The seat of our bench ends in a short board that fits between two round corner legs. From the midpoint between them, the legs' axes are at ±167.5 mm and each leg is 60 mm across.

The board rests on a flat planed along a teak rail, whose grain runs from leg to leg. The flat is 53.7 mm wide and 281 mm long, centred between the legs. The rest of the seat lies 18 mm above this flat, and the tops must be level. The nearest edge of the next seat board is 56 mm from the flat's centreline, and no gap may exceed 35 mm.

A person of 1,100 N may perch on the outermost edge. Expect damp air and some blown rain. Yearly need: 600.

Perching on the edge decides the width. At 50 mm the board lies wholly on the 53.7 mm flat, so the load presses straight down and never levers it up. The gap to the next board is then 31 mm.

The clear space between the legs is 275 mm. A length of 264 mm leaves 5.5 mm at each end, for swelling and for legs that aren't quite true. The thickness is 18 mm, to come level with the seat.

It is teak, like the rail, and its grain runs the same way. Both move alike in damp air, so the board can be glued along its whole length. Three countersunk holes for 2 mm nails, 55 mm apart on the centreline, let the nails clamp it while the glue cures and hold it afterward. The board is planed, sawn and drilled, with edges eased by 2 mm for bare legs.

The part in CadQuery (millimetres):

```python
"""End slat."""

import cadquery as cq

SLAT_W, SLAT_T = 50, 18
END_SLAT_L = 264
CORNER_R, EDGE_R = 3, 2
NAIL_D = 2
NAIL_SINK_D = 4
END_SLAT_NAILS = [(0, -55), (0, 0), (0, 55)]  # evenly along the middle
length = END_SLAT_L
nails = END_SLAT_NAILS

slat = (
    cq.Workplane("XY")
    .box(SLAT_W, length, SLAT_T, centered=(True, True, False))
    .edges("|Z")
    .fillet(CORNER_R)
    .faces("|Z")
    .edges()
    .fillet(EDGE_R)
    .faces(">Z")
    .workplane(origin=(0, 0, SLAT_T))
    .pushPoints(nails)
    .cskHole(NAIL_D, NAIL_SINK_D, 90)
)

result = slat
```
